Two people lower a 25 kg fan box onto a loose filter panel, half blind. Something at each corner must guide it down and then keep it from sliding off.

Take the box's lower corner as datum. The filter's sides lie 2.5 mm inside the box's two faces, and its top is 3.5 mm below the box. The filter frame may not be drilled or scratched through. The box has 3.3 mm holes in both faces, 22 mm from the corner, at 7.5 and 27.5 mm above its underside. Ceiling tees rise to about 30 mm below the box, and a neighbouring unit leaves us 7.5 mm outside each face.

It must catch the filter when the box comes down 5 mm off. The only load is the sideways nudge of landing. Room air, 6,000 a year.

An angle wrapped round the corner guides both directions at once. I fold it from 1 mm galvanised steel, 36 mm along each face and 55 mm high. It hangs about 21 mm below the box, which puts some 17 mm of it beside the filter and still clears the tees.

The lowest 9 mm of each leg flares outward by 4 mm. With the 2.5 mm of play, the edge then catches a filter more than 6 mm off, and it stands only 5 mm outside the box's face. Above the flare the legs are straight and hold the position.

The flares start 2.5 mm from the corner and the corner fold starts above them, so the three bends never meet. The fold is round inside, to 1 mm, and the filter's corner is sharp: if the fold started just above the flares, at 11.5 mm, a filter pushed against both legs would butt with 0.4 mm of its corner on the fold's lower end, and the box would hang up 5.5 mm too high. So the fold starts 20.5 mm above the bracket's lower edge, level with the box's underside, where the filter never reaches it. Two rivets in each leg use the box's holes. The brackets are tumbled, because a sharp edge would score the filter frame.

CAD program (OpenSCAD, mm):

```openscad
// Corner bracket. The origin is 20.5 mm straight below the box's lower corner; z points up, the legs run along +x and +y.
// BRACKET_Z and BRACKET_RIVET_Z are heights above the ceiling grid's ledges; the box's underside is at 77.5 there.

$fn = 96;

SHEET = 1;
BEND_R = 1;
FOLD = SHEET + BEND_R;  // from an outside face to the end of its bend
SETBACK = FOLD + 0.5;  // flanges end this far short of a corner
RIVET_HOLE = 3.3;
BRACKET_LEG = 36;
BRACKET_H = 55;
BRACKET_Z = 57;
BRACKET_IN = 22;
BRACKET_RIVET_Z = [85, 105];
FLARE = 4;  // the brackets' lower edges find the filter from 6 aside
FLARE_H = 9;
CORNER_Z = 20.5;  // the corner fold starts level with the box's underside, out of reach of the filter's sharp corner

function arc(centre, r, from, to, steps = 8) =
    [for (i = [0 : steps]) let (a = from + (to - from) * i / steps)
        centre + r * [cos(a), sin(a)]];

// Section of a leg with its lower edge flared outwards
module flared_section() {
    turn = atan2(FLARE, FLARE_H);
    centre = [-SHEET - BEND_R, FLARE_H + BEND_R * tan(turn / 2)];
    tip = [-SHEET - FLARE, 0];
    polygon(concat(
        [[-SHEET, BRACKET_H]],
        arc(centre, BEND_R, 0, -turn),
        [tip, tip + SHEET * [cos(turn), -sin(turn)]],
        arc(centre, FOLD, -turn, 0),
        [[0, BRACKET_H]]
    ));
}

module leg() {
    translate([SETBACK, 0, 0])
        rotate([90, 0, 90])
            linear_extrude(BRACKET_LEG - SETBACK)
                flared_section();
}

// Section of the two legs and the bend between them
module corner_section() {
    module core() translate([BEND_R, BEND_R]) square(BRACKET_LEG);

    intersection() {
        translate([-SHEET, -SHEET]) square(BRACKET_LEG + SHEET);
        difference() {
            offset(r = FOLD) core();
            offset(r = BEND_R) core();
        }
    }
}

module holes(d) {
    for (z = BRACKET_RIVET_Z)
        translate([BRACKET_IN, -SHEET, z - BRACKET_Z])
            rotate([90, 0, 0])
                translate([0, 0, -4])
                    cylinder(d = d, h = 7);
}

module both_legs() {
    children();
    mirror([1, -1, 0]) children();
}

module bracket() {
    difference() {
        union() {
            both_legs() leg();
            translate([0, 0, CORNER_Z])
                linear_extrude(BRACKET_H - CORNER_Z)
                    corner_section();
        }
        both_legs() holes(RIVET_HOLE);
    }
}

bracket();
```
